Rear cap of a servo motor, over the encoder. It also anchors the encoder's lead. IP42, about 100 °C, 30,000 a year.

All sizes from the rear bracket's joint face, on the axis:
- The joint is a cross 80 × 80, upright arms 49 wide, side arms 46 high, with a round belly of 79.4 and a block of 68 × 51 across the middle. A 1 mm nitrile gasket lies on it and should be squeezed to 0.8.
- Four tie screws have their heads in notches of the joint at (±20.7, ±36). The notches are open to the outside and reach about 5 mm inward from each screw's axis, so the gasket must seal inside them.
- M3 × 12 screws go into threads at (±34, ±16.8) that take 5 mm of screw.
- Inside: a round mount 64 across to 5.5, encoder parts 58 across to 20 and 52 across to 25, and behind them a loop of thin wires that needs about 5 mm.
- The lead, 5 mm across, leaves upward at 24.5 through a grommet for an 8 mm hole. A pull on it must not reach the wires.

The cap may reach 49 mm back.

The cover is a cup with bosses, so it is die-cast in A380. The screw holes, the clamp's threads and the grommet's hole are then drilled in a jig. It is 34 long with a 3 mm end, which leaves room to 31 for the wire loop.

Four feet, 0.8 high, stand at the screws and touch the bracket. They set the gasket's squeeze, if the screws get 0.7 N m and not much more: that pulls about 1170 N, or 100 MPa on a foot's 12 mm², and A380 yields at about 160. The screw heads sit in wells on seats 7 from the joint, so an M3 × 12 reaches 5 into its thread.

The room is round, 73.6 across at the mouth, less bosses at the cover's screws and over the notches, where they back the gasket. The corners beside it would be heavy, so cores 5.6 wide and 26 deep thin them.

For the pull, two bosses with M2.5 threads stand at x = ±6. A flat bar screwed on them presses the jacket against a rib 4 mm behind, so 5 mm of lead is squeezed to 4.

The model, in CadQuery:

```python
"""Encoder cover. z = 0 is the bracket's joint face, and z runs to the rear.

LENGTH and the sizes named ..._AT count from the motor's mounting face, 111 in front of the joint.
"""

import math
import cadquery as cq

FLANGE = 80
COVER_AT = 111
LENGTH = 145
TOP_W, SIDE_H, STEP_W, STEP_H, BELLY_R = 49, 46, 68, 51, 39.7
TOP_R, SIDE_R, STEP_R, ROOT_R = 2.5, 2, 1.6, 0.8
TIE_X = 20.7
TIE_Y = 36
DRAFT = 1
CORE_DRAFT = 2
CAST_R = 1
TAP_DRILL = {2.5: 2.05, 3: 2.5, 4: 3.3, 10: 8.5}
DRILL_POINT = 140
COVER_INSET, COVER_WALL, COVER_END_T, COVER_ROOM_D, COVER_EDGE_R = 0.3, 3, 3, 73.6, 1
COVER_X, COVER_Y, COVER_HOLE, COVER_SEAT, COVER_WELL_D = 34, 16.8, 3.4, 7, 6.2
COVER_BOSS_D = 11.8
TIE_BOSS_D = 13.6
ROOM_CORNER_R = 2
CORE_X, CORE_Y, CORE_D, CORE_DEPTH = 19.5, 34.8, 5.6, 26
GASKET_GAP = 0.8
FOOT_D = 5.2
GROMMET_AT = 135.5
GROMMET_HOLE = 8
CLAMP_X = 6
CLAMP_Y = 31
CLAMP_BITE = 4
CLAMP_BOSS_D, CLAMP_RIB_W, CLAMP_THREAD, CLAMP_DRILL = 5.4, 2.5, 7.3, 8.7
CLAMP_AT = GROMMET_AT - CLAMP_BITE / 2


def slope(angle):
    return math.tan(math.radians(angle))


def four(x, y):
    return [(x, y), (-x, y), (-x, -y), (x, -y)]


def pair(x, y):
    return [(-x, y), (x, y)]


TIES, COVER_SCREWS, CLAMP_SCREWS = four(TIE_X, TIE_Y), four(COVER_X, COVER_Y), pair(CLAMP_X, CLAMP_Y)


def level(z):
    return cq.Workplane("XY", origin=(0, 0, z))


def rounded_rect(w, h, r):
    return cq.Sketch().rect(w, h).vertices().fillet(r)


def body_section(inset=0):
    """The joint's cross with its hollow corners, drawn in all round by the inset."""
    x, y, r = TOP_W / 2 - inset, STEP_H / 2 - inset, BELLY_R - inset
    sketch = (
        cq.Sketch()
        .face(rounded_rect(TOP_W - 2 * inset, FLANGE - 2 * inset, TOP_R - inset))
        .face(rounded_rect(FLANGE - 2 * inset, SIDE_H - 2 * inset, SIDE_R - inset))
        .face(rounded_rect(STEP_W - 2 * inset, STEP_H - 2 * inset, STEP_R - inset / 2))
        .circle(r)
        .clean()
    )
    roots = [(STEP_W / 2 - inset, SIDE_H / 2 - inset), (math.sqrt(r * r - y * y), y), (x, math.sqrt(r * r - x * x))]
    for root in roots:
        for u, v in four(*root):
            sketch.reset().vertices(cq.selectors.NearestToPointSelector((u, v, 0))).fillet(ROOT_R)
    return sketch.reset()


def cover_room(z, inset=0):
    """The room in the cover: round, less the bosses at the cover screws and over the tie screws.

    The outline at height z, drawn in all round by the inset.
    """
    room_r, corner_r = COVER_ROOM_D / 2 - inset, ROOM_CORNER_R - inset
    bosses = [(x, y, COVER_BOSS_D / 2 + inset) for x, y in COVER_SCREWS]
    bosses += [(x, y, TIE_BOSS_D / 2 + inset) for x, y in TIES]
    bosses.sort(key=lambda b: math.atan2(b[1], b[0]))

    # each boss: a rounded corner, the boss's own arc, and a rounded corner back to the round wall
    runs = []
    for x, y, boss_r in bosses:
        boss = cq.Vector(x, y, 0)
        reach, span = room_r - corner_r, boss_r + corner_r
        half = math.acos((reach**2 + boss.Length**2 - span**2) / (2 * reach * boss.Length))
        corners = []
        for angle in (math.atan2(y, x) - half, math.atan2(y, x) + half):
            out = cq.Vector(math.cos(angle), math.sin(angle), 0)
            center = out * reach
            to_boss = (boss - center).normalized()
            corners.append([center + d * corner_r for d in (out, (out + to_boss).normalized(), to_boss)])
        runs.append(corners[0] + [boss - boss.normalized() * boss_r] + corners[1][::-1])

    edges = []
    for run, following in zip(runs, runs[1:] + runs[:1]):
        wall = (run[-1] + following[0]).normalized() * room_r
        points = run + [wall, following[0]]
        edges += [cq.Edge.makeThreePointArc(*points[i : i + 3]) for i in range(0, len(points) - 2, 2)]
    return cq.Wire.assembleEdges(edges).translate(cq.Vector(0, 0, z))


def tapped_hole(d, thread, drilled):
    """A blind tapped hole that goes up from z = 0."""
    r = TAP_DRILL[d] / 2
    return (
        cq.Workplane("XZ")
        .polyline([(0, 0), (0, drilled + r / slope(DRILL_POINT / 2)), (r, drilled), (r, thread), (d / 2, thread), (d / 2, 0)])
        .close()
        .revolve(360, (0, 0, 0), (0, 1, 0))
    )


def edges_at(part, z):
    return part.edges().filter(lambda e: abs(e.Center().z - z) < 0.01)


def cover_casting():
    """The encoder cover as it leaves the die; z = 0 is the face of the four feet that limit the gasket's squeeze."""
    length = LENGTH - COVER_AT
    casting = level(GASKET_GAP).placeSketch(body_section(COVER_INSET)).extrude(length - GASKET_GAP, taper=DRAFT)
    casting = edges_at(casting, length).fillet(COVER_EDGE_R)

    room_end = length - COVER_END_T
    lean = (room_end - GASKET_GAP) * slope(1.5 * DRAFT)
    room = cq.Solid.makeLoft([cover_room(GASKET_GAP), cover_room(room_end, lean)], True)
    casting = casting.cut(cq.Workplane(obj=room))
    casting = edges_at(casting, room_end).fillet(CAST_R)

    # two bosses for the lead's clamp, and the rib between them that bites the jacket
    clamp_bosses = (
        level(CLAMP_AT - COVER_AT)
        .pushPoints(CLAMP_SCREWS)
        .circle(CLAMP_BOSS_D / 2)
        .extrude(LENGTH - COVER_END_T - CLAMP_AT, taper=-1.25 * CORE_DRAFT)
    )
    clamp_rib = (
        level(CLAMP_AT + CLAMP_BITE - COVER_AT)
        .center(0, CLAMP_Y)
        .rect(2 * CLAMP_X, CLAMP_RIB_W)
        .extrude(LENGTH - COVER_END_T - CLAMP_AT - CLAMP_BITE, taper=-2 * CORE_DRAFT)
    )
    feet = level(GASKET_GAP).pushPoints(COVER_SCREWS).circle(FOOT_D / 2).extrude(-GASKET_GAP, taper=CORE_DRAFT)
    casting = casting.union(clamp_bosses).union(clamp_rib).union(feet)

    # wells for the screw heads, and cores in the heavy corners
    wells = (
        level(COVER_SEAT)
        .pushPoints(COVER_SCREWS)
        .circle(COVER_WELL_D / 2)
        .extrude(length - COVER_SEAT, taper=-1.2 * DRAFT)
    )
    cores = level(GASKET_GAP).pushPoints(four(CORE_X, CORE_Y)).circle(CORE_D / 2).extrude(CORE_DEPTH, taper=CORE_DRAFT)
    return casting.cut(wells).cut(cores)


screw_holes = level(0).pushPoints(COVER_SCREWS).circle(COVER_HOLE / 2).extrude(COVER_SEAT)
grommet_hole = (
    cq.Workplane("XZ", origin=(0, FLANGE / 2, GROMMET_AT - COVER_AT))
    .circle(GROMMET_HOLE / 2)
    .extrude(2 * COVER_WALL)
)
cover = cover_casting().cut(screw_holes).cut(grommet_hole)

clamp_hole = tapped_hole(2.5, CLAMP_THREAD, CLAMP_DRILL)
for x, y in CLAMP_SCREWS:
    cover = cover.cut(clamp_hole.translate((x, y, CLAMP_AT - COVER_AT)))

result = cover
```
